- Job: keeps a cross bolt tight where a moulded plug fills the end of a drone's frame rail.
- Rail: aluminium box with 1.5 mm walls, 17.0 mm apart inside. The bolt passes through both walls.
- Plug: glass-filled polyamide, 15 to 16 mm across at the bolt, with an 8.0 mm cross hole. It is pushed into the rail with this piece already in place.
- Bolt: M5, tightened to about 3 kN. The plug must not carry that force.
- The piece must stay put while the plug is handled.
- Outdoors and wet.
- 4,000 a year.

Polyamide creeps under a tight bolt, so the pull has to run through metal from one rail wall to the other. A plain ring does it. It is 8.08 mm outside, which presses into the plug's 8.0 mm hole and holds it there during handling. The 5.5 mm bore clears the M5 bolt.

The length is the real choice. At 17 mm it would jam as the plug slides in. At 16.6 mm it passes with 0.4 mm to spare, and the thin rail walls spring in 0.2 mm each to meet it. It still stands proud of the plug, so the walls reach metal first.

The ring's section is 27.5 mm², so 3 kN gives about 110 MPa, well below the yield of 6061-T6. It is turned from bar and parted off in one chucking, then tumbled to take off the burrs.

CAD program (FreeCAD, mm):

```python
"""Rail sleeve."""

import FreeCAD as App
import Part
from FreeCAD import Vector

RAIL_W = 20
RAIL_WALL = 1.5
SLEEVE_D = 8


def make_ring(outside, bore, length):
    ring = Part.makeCylinder(outside / 2, length)
    return ring.cut(Part.makeCylinder(bore / 2, length))


RAIL_SLEEVE = (SLEEVE_D + 0.08, 5.5, RAIL_W - 2 * RAIL_WALL - 0.4)  # pressed into the plug

result = make_ring(*RAIL_SLEEVE)
Part.show(result)
```
